- A fixed axle on which one gear of a toy car turns, and which also keeps that gear from coming off.
- Datum: the outer face of the plastic beam; x outward.
- The beam has a blind bore of 1.97, 8.5 deep. The pin is pressed in to the floor and nothing else holds it.
- The gear is 5.4 long with a 2.2 bore and needs 0.2 of play at each end. Its smallest end face is 3.7 across.
- The car's wheel sweeps past at x = 9.1.
- Side load up to 10 N, at most 4.5 mm out from the beam; up to 4,180 rpm.
- Indoor use, handled by children.
- 120,000 a year.

Because the pin bottoms in its bore, its length alone sets the gear's play: 8.5 + 5.4 + 0.4 = 14.3 mm under the head. Nobody has to gauge anything at the press.

The shank is 2 mm, which is 0.03 tight in the bore and 0.2 free in the gear. Plain, it would have only that 0.03 to hold it, so a straight knurl of 12 ridges is rolled on after heading, 2.05 across its crests and so 0.08 tight. It runs from 0.3 to 8.2 mm from the tip, so that it stays inside the bore, and the gear still slips over it with 0.15 to spare. With 10 N at 4.5 mm it bends at 45 / 0.785 = 57 MPa, so soft C10C is enough and no hardening is needed. Nickel plating keeps rust off.

At 120,000 a year the pin is headed from wire in one blow, which makes the retaining head without a second piece. The head is 3.5 across, just inside the gear's smallest end face, and 1.3 high. It ends at x = 7.1, 2 mm short of the wheel. The tip and the top of the head have 0.3 chamfers, the tip's to start it in the bore.

The model, in CadQuery:

```python
"""Gear pin. The tip at z = 0, the head on top; the beam's outer face is at z = 8.5."""

import cadquery as cq

LEAD_IN = 0.3  # chamfers at the tip and on top of the head
SHAFT_D = 2
FLOAT = 0.2  # at each end of the gear
PIN_HEAD_D, PIN_HEAD_H = 3.5, 1.3
COMPOUND_L = 5.4
BORE_DEPTH = 8.5  # the pin is pressed to the floor of its bore
GEAR_PIN_L = BORE_DEPTH + COMPOUND_L + 2 * FLOAT
KNURL_D, KNURL_RIDGES = 2.05, 12  # across the crests
KNURL_FROM, KNURL_TO = LEAD_IN, BORE_DEPTH - LEAD_IN  # inside the bore, clear of the gear
RIDGE = 0.1  # from crest to root, which lies within the shank

pin = (
    cq.Workplane("XY")
    .circle(SHAFT_D / 2)
    .extrude(GEAR_PIN_L)
    .faces(">Z")
    .workplane()
    .circle(PIN_HEAD_D / 2)
    .extrude(PIN_HEAD_H)
    .faces("<Z or >Z")
    .edges()
    .chamfer(LEAD_IN)
)

# Straight knurl that grips the bore
ridge = (
    cq.Workplane("XY", origin=(0, 0, KNURL_FROM))
    .polyline([(KNURL_D / 2 - RIDGE, -RIDGE), (KNURL_D / 2, 0), (KNURL_D / 2 - RIDGE, RIDGE)])
    .close()
    .extrude(KNURL_TO - KNURL_FROM)
)
for i in range(KNURL_RIDGES):
    pin = pin.union(ridge.rotate((0, 0, 0), (0, 0, 1), i * 360 / KNURL_RIDGES))

result = pin
```
